At the end of the extractor's wrist, a square steel tube, 100 x 100 mm with 5 mm walls, turns about its own axis. Your part closes its end for good and carries the hand's slide, which must come off for service.

The roll axis is the datum, with y across it. The slide's back is an aluminium plate, 12 mm thick and 140 mm high, from y = -297 to +113 mm. It can be tapped wherever you need. Its own screws have their heads in that face at y = -287 and +103, and these must stay free.

The worst load is 1,000 N along y, acting 158 mm in front of the joint. Inside the tube sits a 56 mm washer with a screw on the axis; both go in through your part after it is joined to the tube.

Forty a year, for a hot and wet place.

The slide hangs mostly to the -y side, so the flange reaches out that way too: from y = -177 to +84 mm, 112 mm high. That leaves the slide plate's own screws free.

Six M8 screws go in from behind, at y = -162, -80 and +70 and 35 mm above and below the axis. All stand clear of the 100 mm tube, so a key reaches them and the slide comes off without disturbing the wrist. The holes are 9 mm.

The load turns the joint with 1,000 x 0.158 = 158 N m. Over the 232 mm between the outer rows that is 680 N, which acts 112 mm outside the tube. In 15 mm plate it gives 76,000 / (112 x 15² / 6) = 18 MPa, and the thickness also limits warping from the weld.

A 70 mm hole on the axis passes the washer and its screw. The plate is laser-cut from S355 and drilled after welding.

The part in build123d (millimetres):

```python
"""Arm flange, drawn lying flat about the roll axis: x here is the brief's y, y is the height, and z = 0 is welded to the tube."""

from build123d import *

CLEAR = {3: 3.4, 4: 4.5, 5: 5.5, 6: 6.6, 8: 9, 10: 11, 12: 13.5, 16: 18}  # ISO 273, medium, except M16, for which it gives 17.5
FLANGE_Y, FLANGE_H, FLANGE_T, FLANGE_HOLE = (-177, 84), 112, 15, 70
FLANGE_BOLTS = [(y, z) for y in (-162, -80, 70) for z in (-35, 35)]
HIGH = (Align.CENTER, Align.CENTER, Align.MAX)
UP = (0, 0, 1)


def facing(way, points):
    """Places on a face that looks that way."""
    return Locations(*[Plane(point, z_dir=way).location for point in points])


def on_top(z, points, way=UP):
    return facing(way, [(x, y, z) for x, y in points])


def drilled(d, depth):
    Cylinder(d / 2, depth, align=HIGH, mode=Mode.SUBTRACT)


with BuildPart() as flange:
    with BuildSketch():
        with Locations((sum(FLANGE_Y) / 2, 0)):
            RectangleRounded(FLANGE_Y[1] - FLANGE_Y[0], FLANGE_H, 4)
        Circle(FLANGE_HOLE / 2, mode=Mode.SUBTRACT)  # passes the end washer and its screw
    extrude(amount=FLANGE_T)
    with on_top(FLANGE_T, FLANGE_BOLTS):
        drilled(CLEAR[8], FLANGE_T)

result = flange.part
```
